The bed carries the two fixed rails on which a profiler's measuring head moves up and down. Origin: the column plate's front face, at its lower edge, behind the spindle; seen from the front, x right, y forward, z up, mm.

- Column plate, aluminium: M4 threads at x ±46, z 28/128/228/328.
- Rails: 240 long, 10.3 wide, 11 high; backs at x ±30, seats at y 18.5; M4 screws at x ±34.5, z 38 to 238, every 40.
- Spindle, bearing blocks and motor bolt straight to the column plate: 43.8 wide, out to y 28.5, z 19 to 339. The motor's encoder is reached from above, on the spindle's axis at x 0, y 14.5.
- The carriage passes at y 30, and its own two rails, from x ±41.7 to ±52, at y 18.5.
- Limit brackets: M3 on the left flank, x −52, y 5.5, z 59.8 and 169, each ±4.
- Motor cover: M3 at x ±25.5, y 29, z 266/338. Top cap: M3 at x ±38, y 9, z 350.
- Worst load: 143 N upward at x 0, y 71.
- Yearly need: 120.

Both rails must lie parallel and in one plane, while the spindle between them bolts to the column behind. So the bed is one frame with a window, milled from 6061-T6. Column and bed are both aluminium and grow alike as the room warms.

Both rail seats and their shoulders are cut in one set-up. The shoulders are 10.5 mm high: they back almost the whole 11 mm rail, yet stay 1 mm clear of the carriage. Each seat stands 0.5 mm proud of the flange beside it, so only a narrow strip has to be accurate, and the carriage's rails clear the flange by that 0.5 mm.

The window is 44 x 330 mm and passes the 43.8 mm blocks. Bars of 10 mm close it at both ends and tie the sides together; the upper one has a 16 mm hole toward the encoder.

The worst load acts 47 mm in front of the rails' middle: 143 x 0.047 = 6.7 N m. Over 200 mm between the end screws that is 34 N, shared by two rails. The flanges are 18 mm thick, which leaves room for 11 mm deep M4 threads.

The model, in FreeCAD:

```python
"""Guide bed. The origin lies 71 in front of the column plate's front face and 42 below its lower edge; x points right, y back, z up."""

import math

import FreeCAD as App
import Part
from FreeCAD import Vector

DOWN, RIGHT, BACK = Vector(0, 0, -1), Vector(1, 0, 0), Vector(0, 1, 0)
PITCH = {2: 0.4, 2.5: 0.45, 3: 0.5, 4: 0.7, 5: 0.8, 6: 1, 8: 1.25}
CLEARANCE = {2: 2.4, 2.5: 2.9, 3: 3.4, 4: 4.5, 5: 5.5, 6: 6.6, 8: 9}
COUNTERBORE = {2: 4.5, 2.5: 5, 3: 6, 4: 8, 5: 10, 6: 11, 8: 15}
SCAN_GUIDE = (22, 11, 240, 40, 4.5, 4, 5, 4)
GUIDE_GAP = 1.4
SCAN_TRAVEL = 100  # so far down, every objective focuses on the sample plate
SCAN_TRIPS = (-SCAN_TRAVEL - 0.2, 1)
COLUMN_Y = (71, 88)
COLUMN_HALF = 52
BED_Y, BED_Z, BED_RIDGE_HALF, BED_WINDOW_HALF, BED_END, BED_SCREWS = 42, (42, 392), 30, 22, 10, (46, (70, 170, 270, 370))
SCAN_GUIDE_Y, SCAN_GUIDE_Z = 52.5, 180
MOTOR_PILOT = 16
SCAN_Y = 56.5
MOTOR_COVER_SCREWS = (25.5, (308, 380))
CARRIAGE_Y = (35, 41, 51)
LIMIT_T = 3
BRACKET_W = 9
BRACKET_SCREWS = (4, -10.5)
SCAN_MAGNET, LIMIT_GAP, LIMIT_LEAD = (-COLUMN_HALF - BRACKET_W / 2, 206), 1, 4  # the magnet passes each switch with a gap, and trips it from so far ahead


def tan(degrees):
    return math.tan(math.radians(degrees))


def both(*values):
    """Each value to either side of zero."""
    return [side * v for v in values for side in (-1, 1)]


def grid(xs, ys, zs):
    """Every point of these coordinates; each is a number or several."""
    xs, ys, zs = ([v] if isinstance(v, (int, float)) else v for v in (xs, ys, zs))
    return [Vector(x, y, z) for x in xs for y in ys for z in zs]


def row(middle, pitch, count):
    return [middle + (k - (count - 1) / 2) * pitch for k in range(count)]


def bore(points, way, d, depth):
    return [Part.makeCylinder(d / 2, depth, p, way) for p in points]


def drill(points, way, d, depth):
    """Blind holes that end in the drill's point."""
    tips = [Part.makeCone(d / 2, 0, d / 2 / tan(59), p + way * depth, way) for p in points]
    return bore(points, way, d, depth) + tips


def tap(points, way, m, depth):
    """Blind threads, with the core drilled three pitches further."""
    return bore(points, way, m, depth) + drill(points, way, m - PITCH[m], depth + 3 * PITCH[m])


def clear(points, way, m, depth, sink=0):
    """Clearance holes, counterbored for cap screws by sink."""
    holes = bore(points, way, CLEARANCE[m], depth)
    if sink:
        holes += bore(points, way, COUNTERBORE[m], sink)
    return holes


def mirrored(corners):
    """A half outline and its other side."""
    return [*corners, *((-x, y) for x, y in reversed(corners))]


def rail_holes(guide):
    return row(0, guide[3], guide[2] // guide[3])


BED_FACE = SCAN_GUIDE_Y + 0.5
BED_SPOTS = grid(both(BED_SCREWS[0]), BED_FACE, BED_SCREWS[1])
FIXED_RAIL_SPOTS = grid(both(BED_RIDGE_HALF + SCAN_GUIDE[4]), SCAN_GUIDE_Y, [SCAN_GUIDE_Z + z for z in rail_holes(SCAN_GUIDE)])
MOTOR_COVER_SPOTS = grid(both(MOTOR_COVER_SCREWS[0]), BED_Y, MOTOR_COVER_SCREWS[1])
SCAN_LIMITS = [Vector(SCAN_MAGNET[0], CARRIAGE_Y[2] + LIMIT_GAP + LIMIT_T, SCAN_MAGNET[1] + trip + side * LIMIT_LEAD) for trip, side in zip(SCAN_TRIPS, both(1))]
SCAN_LIMIT_SPOTS = [p for at in SCAN_LIMITS for p in grid(-COLUMN_HALF, at.y - BRACKET_SCREWS[1], row(at.z, 2 * BRACKET_SCREWS[0], 2))]
CAP_SPOTS = grid(both(BED_RIDGE_HALF + 8), (BED_FACE + COLUMN_Y[0]) / 2, BED_Z[1])


def on_scan(z):
    return Vector(0, SCAN_Y, z)


back, seat = COLUMN_Y[0], BED_RIDGE_HALF + (SCAN_GUIDE[0] - GUIDE_GAP) / 2
corners = mirrored([(BED_RIDGE_HALF, BED_Y), (BED_RIDGE_HALF, SCAN_GUIDE_Y), (seat, SCAN_GUIDE_Y), (seat, BED_FACE), (COLUMN_HALF, BED_FACE), (COLUMN_HALF, back)])
profile = Part.makePolygon([Vector(x, y, BED_Z[0]) for x, y in corners + corners[:1]])
bed = Part.Face(profile).extrude(Vector(0, 0, BED_Z[1] - BED_Z[0]))

window = Part.makeBox(2 * BED_WINDOW_HALF, back - BED_Y, BED_Z[1] - BED_Z[0] - 2 * BED_END, Vector(-BED_WINDOW_HALF, BED_Y, BED_Z[0] + BED_END))
window = window.makeFillet(6, [e for e in window.Edges if e.BoundBox.YLength > 1])
bed = bed.cut(window)

bed = bed.cut(clear(BED_SPOTS, BACK, 4, back - BED_FACE, 5))
bed = bed.cut(tap(FIXED_RAIL_SPOTS, BACK, 4, 11))
bed = bed.cut(tap(SCAN_LIMIT_SPOTS, RIGHT, 3, 7))
bed = bed.cut(tap(CAP_SPOTS, DOWN, 3, 7))
bed = bed.cut(tap(MOTOR_COVER_SPOTS, BACK, 3, 7))
bed = bed.cut(bore([on_scan(BED_Z[1])], DOWN, MOTOR_PILOT, BED_END + 1))

result = bed.removeSplitter()
Part.show(result)
```
